- Carries a robot's tilting hand and the gear trains that drive it. Datum: wrist centre; x toward the tool, y left, mm.
- Rear: roll reducer's output, 216 across, at x = −380; 16 M10 on a 164 circle.
- Left: tilt reducer's output, 240 across, at y = 140; M10 threads, 24 on a 212 circle and 12 on 166.
- Right, flanges seated near y = −134: a 75 trunnion on the tilt axis, a 40 pin spigot at x = −100, and 70 bearing sleeves at x = −200 and −300. Gears up to 124 across run outside them in oil, with 0.1 play.
- Input shafts on the roll axis: bearings 72 × 17 at x = −380 and 32 × 9 at x = −165.
- The hand's barrel, with its reducer's flange, reaches up to 148 in radius between y = 22 and 118. It tilts ±120° and needs soft stops just beyond.
- Two M10 zeroing cartridges, each seated 26 outside a notch at z = 0: one in the roll reducer's case at x = −393, y = −134, one in the hand at x = 116, y = −111. The tilt shaft's end screw is reached from the left, under a 134 plate.
- Peak torque 8.6 kN m about the tilt axis, 7.9 about the roll axis.
- 1,500 a year.

Four gear axes 100 mm apart settle the material. Warmed by 50 K, aluminium would open each centre distance about 0.05 mm more than steel gears grow, which eats into the mesh fit. Ductile iron moves with them. The fork is a cored sand casting, and the train's bores are fine-bored in one set-up.

The right cheek is itself the gear case: a floor at y = −134 for the sleeve flanges, and a rim at −160 for a screwed cover. The left cheek is a solid plate. All 36 M10 screws of the tilt reducer enter from outside; at 45 kN each and 0.15 friction they hold over 20 kN m.

Between the cheeks, the throat slopes back above and below a middle ridge, which lets the hand tilt past 90°. Both slopes are tapped for buffer pads. A cored room behind the throat holds the two bevel pairs. The fork has its own oil filler and drain.

The model, in CadQuery:

```python
"""Wrist fork."""

import math
import cadquery as cq

ARM_LENGTH = 1025
STOCK = 4  # machining stock on castings
DRAFT = 2
LEAD = 0.5  # lead-in chamfer
GAUGE_REACH = 26
PITCH = {3: 0.5, 4: 0.7, 5: 0.8, 6: 1, 8: 1.25, 10: 1.5, 12: 1.75, 16: 2, 18: 1.5, 20: 2.5, 22: 1.5, 30: 2}
CLEAR = {3: 3.4, 4: 4.5, 5: 5.5, 6: 6.6, 8: 9, 10: 11, 12: 13.5, 16: 17.5, 20: 22, 24: 26}
ARM_FRONT = 598
FORK_REAR, FORK_FACE, FORK_INSIDE = -385, 190, 146
FORK_ROWS = [(FORK_REAR - STOCK, -120, 120, -120, 120, 2, 0), (-368, -128, 128, -128, 128, 2, 0), (-330, -136, 138, -136, 136, 2.1, 0),
             (-250, -140, 160, -138, 138, 2.7, 0), (-150, -130, 187, -146, 146, 4, 0), (-50, -40, 196, -150, 150, 5, 0), (150, 20, 197, -150, 150, 5, 0)]
CASE_INSIDE = 116
CASE_FLOOR = 134
CASE_RIM = 160
CASE_REAR, CASE_R, CASE_CORNER, CASE_LAND = -376, 100, 70, 21
BARREL_R = 148
HAND_SIDE = 111
MODULE = 2
SMALL_TEETH = 40
LARGE_TEETH = 60
STATION = MODULE * (SMALL_TEETH + LARGE_TEETH) // 2
SLEEVE_D = 70
TRUNNION_D = 75
SLEEVE_FLANGE = 99
SLEEVE_SCREW_R = 44
IDLER_FLANGE, IDLER_SPIGOT, IDLER_SPIGOT_L, IDLER_SCREW_R = 70, 40, 10, 28
BEARINGS = {"6002": (15, 32, 9), "6207": (35, 72, 17)}
HOUSING = {number: outside - 0.014 for number, (_, outside, _) in BEARINGS.items()}  # the middle of M7
WIDTH = {number: width for number, (_, _, width) in BEARINGS.items()}
REDUCER = {
    "A4": {"far": 47, "carrier": 108, "carrier_rings": [(82, 16, 10, 11.25)]},
    "A5": {"far": 40, "carrier": 120, "carrier_rings": [(106, 24, 10, 0), *((83, 3, 10, 67.5 + 15 * k) for k in range(4))]}}
X, Y, Z = cq.Vector(1, 0, 0), cq.Vector(0, 1, 0), cq.Vector(0, 0, 1)


def pos(x, y=0, z=0):
    return cq.Location(cq.Vector(x, y, z))


def rot(axis, degrees):
    return cq.Location(cq.Vector(0, 0, 0), axis, degrees)


HERE, FLIP = pos(0), rot(X, 180)


def facing(origin, way, across=None):
    """A frame whose z points that way."""
    return cq.Location(cq.Plane(origin, across or (Y if abs(way.x) > 0.99 else X), way))


def up(at, z):
    return at * pos(0, 0, z)


def ring(at, radius, count, first=0):
    return [at * rot(Z, first + 360 * k / count) * pos(radius) for k in range(count)]


def screw_ring(at, spec):
    radius, count, _, first = spec
    return ring(at, radius, count, first)


def polar(radius, degrees):
    return radius * math.cos(math.radians(degrees)), radius * math.sin(math.radians(degrees))


A4_FACE, A5_FACE = ARM_FRONT + REDUCER["A4"]["far"], 140
CARRIER_AT = {"A4": facing((A4_FACE - ARM_LENGTH, 0, 0), -X), "A5": facing((0, A5_FACE, 0), -Y)}
SIDE = facing((0, 0, 0), -Y)  # the side view: x, z, and depth toward -y, the right


class Seat:
    """A round face or bore, kept clear so far above."""

    def __init__(self, at, d, depth=0, clear=2 * STOCK, lead=0):
        self.at, self.d, self.depth, self.clear, self.lead = at, d, depth, clear, lead


class Hole:
    """A drill, tap, bore, or flat (a counterbore)."""

    def __init__(self, at, d, depth, kind="drill"):
        self.at, self.d, self.depth, self.kind = at, d, depth, kind


def turn(points, at=HERE):
    """Revolves an outline of (radius, z) about the frame's z."""
    return cq.Workplane("XZ").polyline(points).close().revolve(360, (0, 0, 0), (0, 1, 0)).val().moved(at)


def disc(radius, z0, z1, at=HERE):
    return cq.Workplane("XY").circle(radius).extrude(z1 - z0).val().moved(up(at, z0))


def boss(at, radius, height):
    """A drafted boss under a face that is machined."""
    return turn([(0, STOCK), (radius, STOCK), (radius + (height + STOCK) * math.tan(math.radians(2 * DRAFT)), -height), (0, -height)], at)


def slab(outline, z0, z1, at=HERE):
    return cq.Workplane("XY").add(outline).toPending().extrude(z1 - z0).val().moved(up(at, z0))


def rounded_outline(points, radius):
    outline = cq.Wire.makePolygon([cq.Vector(x, y, 0) for x, y in points], close=True)
    return outline.fillet2D(radius, outline.Vertices())


def oblong(width, height, radius):
    return rounded_outline([(-width / 2, -height / 2), (width / 2, -height / 2), (width / 2, height / 2), (-width / 2, height / 2)], radius)


def drill_point(d):
    """Carbide drills have a 140 degree point."""
    return d / 2 * math.tan(math.radians(20))


def cut_outline(cut):
    r = cut.d / 2
    if isinstance(cut, Seat):
        mouth = [(r, -cut.lead), (r + cut.lead + 0.2, 0.2), (r, 0.2)] if cut.lead else []
        return [(0, -cut.depth), (r, -cut.depth), *mouth, (r, cut.clear), (0, cut.clear)]
    if cut.kind in ("flat", "bore"):
        return [(0, -cut.depth), (r, -cut.depth), (r, 1), (0, 1)]
    if cut.kind == "tap":
        core, deep = r - PITCH[cut.d] / 2, cut.depth + 3 * PITCH[cut.d]
        return [(0, -deep - drill_point(2 * core)), (core, -deep), (core, -cut.depth), (r, -cut.depth), (r, 1), (0, 1)]
    return [(0, -cut.depth - drill_point(cut.d)), (r, -cut.depth), (r, 1), (0, 1)]


def machine(body, cuts):
    """Takes the seats out of the piece one by one, then each kind of hole."""
    piece = body.val()
    for seat in (c for c in cuts if isinstance(c, Seat)):
        piece = piece.cut(turn(cut_outline(seat), seat.at))
    for kind in ("flat", "bore", "drill", "tap"):
        piece = piece.cut(*[turn(cut_outline(c), c.at) for c in cuts if isinstance(c, Hole) and c.kind == kind])
    return body.newObject([piece])


def bore(at, d, depth):
    return Seat(at, d, depth, lead=2 * LEAD)


def tapped(places, thread, depth):
    return [Hole(at, thread, depth, "tap") for at in places]


def drilled(places, thread, depth):
    return [Hole(at, CLEAR[thread], depth + 1) for at in places]


def plug_seat(at, through, face=44):
    return [Seat(at, face), Hole(at, 18, 14, "tap"), Hole(at, 10, through)]


def gauge_seat(at, through, face=40):
    """The cartridge's pin passes right through its lug."""
    return [Seat(at, face, clear=22), Hole(at, 10, 13, "tap"), Hole(at, 10 - PITCH[10], through + 1)]


def section(x, y0, y1, z0, z1, power, mid, slope):
    """The outline across x: y0 to y1 wide at height mid, z0 to z1 high, of that fullness, leaning in from mid by the draft."""
    y, half, edges = (y0 + y1) / 2, (y1 - y0) / 2, []
    for high in (z1 - mid, z0 - mid):
        lean = min(slope * abs(high), 0.6 * half)
        turns = [k * math.pi / 400 for k in range(401)]
        rise = [abs(math.sin(t)) ** (2 / power) if 0 < k < 400 else 0 for k, t in enumerate(turns)]
        fine = [complex(y + (half - lean * r) * math.copysign(abs(math.cos(t)) ** (2 / power), math.cos(t)), mid + high * r) for t, r in zip(turns, rise)]
        run = [0]
        for a, b in zip(fine, fine[1:]):
            run.append(run[-1] + abs(b - a))
        points, i = [fine[0]], 0
        for k in range(1, 12):
            s = run[-1] * k / 12
            while run[i + 1] <= s:
                i += 1
            points.append(fine[i] + (fine[i + 1] - fine[i]) * ((s - run[i]) / (run[i + 1] - run[i])))
        points.append(fine[-1])
        ways = [cq.Vector(0, -lean, way * high).normalized() * (run[-1] / 12) for way in (1, -1)]
        edges.append(cq.Edge.makeSpline([cq.Vector(x, p.real, p.imag) for p in points], tangents=ways, parameters=list(range(13)), scale=False))
    return cq.Wire.assembleEdges(edges)


def barrel_end(row, depth):
    """Rows that close an end as a barrel about y."""
    x, y0, y1, z0, z1, n, mid = row
    return [(x + depth * (1 - math.sqrt(1 - f * f)), y0, y1, mid + (z0 - mid) * f, mid + (z1 - mid) * f, n, mid)
            for f in (0.12, 0.2, 0.3, 0.4, 0.5, 0.6, 0.7, 0.8, 0.87, 0.93, 0.97, 0.99, 1)]


def even(rows):
    """Rows at even steps, on curves that pass through the given ones without overshoot."""
    steps = [math.hypot(b[0] - a[0], max(abs(v - u) for u, v in zip(a[1:5], b[1:5]))) for a, b in zip(rows, rows[1:])]
    rates = [[(v - u) / h for u, v in zip(a, b)] for a, b, h in zip(rows, rows[1:], steps)]
    slopes = [rates[0], *([2 * p * q / (p + q) if p * q > 0 else 0 for p, q in zip(a, b)] for a, b in zip(rates, rates[1:])), rates[-1]]
    out, count = [], min(max(round(sum(steps) / 35), 16), 40)
    for i in range(count):
        s, k = i * sum(steps) / (count - 1), 0
        while k < len(steps) - 1 and s > steps[k]:
            s, k = s - steps[k], k + 1
        t, h = s / steps[k], steps[k]
        out.append([(1 + 2 * t) * (1 - t) ** 2 * a + t * (1 - t) ** 2 * h * p + t * t * (3 - 2 * t) * b + t * t * (t - 1) * h * q
                    for a, b, p, q in zip(rows[k], rows[k + 1], slopes[k], slopes[k + 1])])
    return out


def sculpted(rows, end):
    """A smooth solid along x through rows (x, y0, y1, z0, z1, fullness, parting), closed by a barrel end of that depth."""
    beside = lambda rows, k: (rows[max(k - 1, 0)], rows[min(k + 1, len(rows) - 1)])
    slope = lambda a, b, i: (b[i] - a[i]) / (b[0] - a[0])
    rows = even(rows[:-1] + barrel_end(rows[-1], -end)[::-1])
    steep = [min(math.hypot(1, max(abs(slope(*beside(rows, k), i)) for i in (1, 2))), 4) for k in range(len(rows))]
    return cq.Solid.makeLoft([section(*r, math.tan(math.radians(DRAFT)) * s) for r, s in zip(rows, steep)])


STATIONS = [facing((-k * STATION, 0, 0), -Y) for k in range(4)]  # tilt axis, idlers, A6 bevel, A5 bevel
FORK_PLATE, PLATE_BORE = facing((0, FORK_FACE, 0), Y), 70  # the way to the tilt shaft's end screw
PLATE_SCREWS = ring(FORK_PLATE, 52, 4, 45)
A5_SCREWS = [up(at * FLIP, FORK_FACE - A5_FACE) for spec in REDUCER["A5"]["carrier_rings"] for at in screw_ring(CARRIER_AT["A5"], spec)]
IDLER_SCREWS = ring(HERE, IDLER_SCREW_R, 6, 30)
FORK_PLUGS = [facing((-154, FORK_FACE - 2, 0), Y), facing((-285, 0, -130), -Z)]  # filler and drain of bevel room and gear case
A4_GAUGE, A5_GAUGE = facing((-393, -CASE_RIM, 0), -Y), facing((116, -HAND_SIDE - GAUGE_REACH, 0), -Y)  # each over its notch at 0
FORK_THREAD = FORK_PLATE * rot(Z, 34) * pos(130, 0, -10)  # for a dress pack
FORK_PAD = facing((-188, 180, 0), cq.Vector(*polar(1, 106), 0), cq.Vector(*polar(1, 16), 0))  # for the wrist's number plate
COVER_SCREWS = [up(STATIONS[0], CASE_RIM) * pos(x, side * z) for side in (-1, 1)
                for x, z in (polar(89, 22), polar(89, 68), *((-50 - 85 * k, 89) for k in range(4)), (-364, 42))]
CARRIER_PAD = REDUCER["A5"]["carrier"] + 2
PAD_BEVEL = 1.5  # cast on the pad's rim, which no chamfer mill reaches between the cheeks
PILOT_Z = -35  # the nose bearing of the A6 input shaft, from its bevel's apex
PILOT = facing((-2 * STATION - PILOT_Z, 0, 0), -X)
THROAT_X, THROAT_ANGLE, THROAT_FLOOR, THROAT_LIP = -139, 130, 140, 25
A5_PAD_SCREWS = [pos(10, side * 52) for side in (-1, 1)]
THROAT_FACES = [pos(THROAT_X) * rot(X, turned) * rot(Y, -THROAT_ANGLE) * FLIP for turned in (0, 180)]
A5_BUFFER_SEATS = [at * pos(95) for at in THROAT_FACES]


def case_outline(inset):
    """The gear case seen from the side."""
    rear, r = CASE_REAR + inset, CASE_R - inset
    corner = max(CASE_CORNER - inset, 6)
    return (
        cq.Workplane("XY")
        .moveTo(0, r)
        .lineTo(rear + corner, r)
        .tangentArcPoint((rear, r - corner), relative=False)
        .lineTo(rear, corner - r)
        .tangentArcPoint((rear + corner, -r), relative=False)
        .lineTo(0, -r)
        .threePointArc((r, 0), (0, r))
        .close()
        .val()
    )


def sleeve_screws(at):
    return ring(at, SLEEVE_SCREW_R, 4, 45)


def sleeve_seat(at, depth, d=SLEEVE_D):
    floor = up(at, CASE_FLOOR)
    return [Seat(floor, SLEEVE_FLANGE + 5), bore(floor, d, depth), *tapped(sleeve_screws(floor), 5, 11.5)]


def number_pad(width, height, radius, deep):
    """A drafted pad that widens downward."""
    grow = deep * math.tan(math.radians(2 * DRAFT))
    foot = oblong(width + 2 * grow, height + 2 * grow, radius + grow).moved(pos(0, 0, -deep))
    return cq.Solid.makeLoft([oblong(width, height, radius), foot]).moved(FORK_PAD)


def fork_casting():
    knee = THROAT_FACES[0] * pos(THROAT_FLOOR)
    lip_x, _, lip_z = (knee * rot(Y, -THROAT_LIP) * pos(95)).toTuple()[0]
    knee_x, _, knee_z = knee.toTuple()[0]
    upper = [(200, lip_z), (lip_x, lip_z), (knee_x, knee_z)]
    throat = [*upper, (THROAT_X, 0), *((x, -z) for x, z in upper[::-1])]
    body = (
        cq.Workplane(obj=sculpted(FORK_ROWS, 150))
        .cut(slab(rounded_outline(throat, 20), -FORK_INSIDE, 200, SIDE))
        .cut(turn([(0, -FORK_INSIDE + 1), (BARREL_R + 6, -FORK_INSIDE + 1), (BARREL_R + 6, -48), (BARREL_R - 4, -28), (0, -28)], STATIONS[0]))
        .union(slab(case_outline(0), CASE_INSIDE, CASE_RIM + STOCK, STATIONS[0]))
        .union(slab(oblong(150, 150, 56), 70, CASE_INSIDE + 2, STATIONS[3] * pos(4)))
        .cut(slab(case_outline(CASE_LAND), CASE_FLOOR + STOCK, CASE_RIM + 10, STATIONS[0]))
        .union(turn([(0, STOCK), (CARRIER_PAD - PAD_BEVEL - STOCK, STOCK), (CARRIER_PAD, -PAD_BEVEL), (CARRIER_PAD, -12), (0, -12)], CARRIER_AT["A5"]))
        .union(turn([(0, STOCK), (124, STOCK), (132, -16), (0, -16)], FORK_PLATE))
    )
    # room of the two bevel pairs
    for rear, front, high, near, far in ((-345, -160, 78, -22, 64), (-344, -174, 77, -84, -20), (-292, -175, 64, -118, -80)):
        roof = [(front, 15), (-186, 41), (-262, high), (rear, high)]
        body = body.cut(slab(rounded_outline([(x, -z) for x, z in roof[::-1]] + roof, 16), near, far, SIDE))
    body = body.cut(disc(31, -50, 20, CARRIER_AT["A4"]))
    for k, d in ((0, TRUNNION_D), (2, SLEEVE_D), (3, SLEEVE_D)):
        body = body.cut(disc(d / 2 - STOCK, 50, 150, STATIONS[k]))
    return (
        body.cut(disc(31, -70, 20, FORK_PLATE))
        .union(disc(21, -7, 0, PILOT))
        .cut(disc(13, -10.5, 1, PILOT))
        .union(boss(FORK_PLUGS[0], 17, 14))
        .union(number_pad(20, 80, 4, 8))
        .union(slab(oblong(40, 20, 9), -21, STOCK, A4_GAUGE * pos(10)))
        .union(slab(oblong(44, 26, 12), -21, STOCK, A5_GAUGE * pos(-9)))
    )


def fork_cuts():
    a4 = REDUCER["A4"]
    rear, end = CARRIER_AT["A4"], facing((FORK_REAR, 0, 0), -X)
    floor = up(STATIONS[1], CASE_FLOOR)
    return [Seat(end, 260), bore(end, 2 * a4["carrier"], 5), bore(rear, HOUSING["6207"], WIDTH["6207"]), Seat(rear, 69.5, 38),
            *tapped(screw_ring(rear, a4["carrier_rings"][0]), 10, 21), Hole(PILOT, HOUSING["6002"], WIDTH["6002"], "bore"),
            Seat(up(STATIONS[0], CASE_RIM) * pos((CASE_REAR + CASE_R) / 2), 540), *sleeve_seat(STATIONS[0], 20, TRUNNION_D), *sleeve_seat(STATIONS[2], 72),
            *sleeve_seat(STATIONS[3], 72), Seat(floor, IDLER_FLANGE + 4), bore(floor, IDLER_SPIGOT, IDLER_SPIGOT_L + 1), *tapped([floor * at for at in IDLER_SCREWS], 5, 11.5),
            *[Hole(up(STATIONS[2], CASE_FLOOR + STOCK) * pos(-STATION / 2, side * 62), 16, 76) for side in (-1, 1)], *tapped(COVER_SCREWS, 6, 14),
            *gauge_seat(A4_GAUGE, 21)[1:], *gauge_seat(A5_GAUGE, 21, 28),
            Seat(FORK_PLATE, 266, clear=10), bore(FORK_PLATE, PLATE_BORE, 56), *[Hole(at, 18, 11, "flat") for at in A5_SCREWS], *drilled(A5_SCREWS, 10, 54),
            *tapped(PLATE_SCREWS, 5, 12), Hole(up(FORK_THREAD, 17), 18, 17, "flat"), *tapped([FORK_THREAD], 8, 12),
            *plug_seat(FORK_PLUGS[0], 20, 40)[:2], Hole(up(FORK_PLUGS[0], -16) * pos(-4) * rot(Y, 22), 6, 70), *plug_seat(FORK_PLUGS[1], 54, 32),
            *tapped([seat * at for seat in A5_BUFFER_SEATS for at in A5_PAD_SCREWS], 6, 14.5)]


part = fork_casting().cut(disc(CARRIER_PAD + 1, 0, 2 * STOCK, CARRIER_AT["A5"]))

result = machine(part, fork_cuts())
```
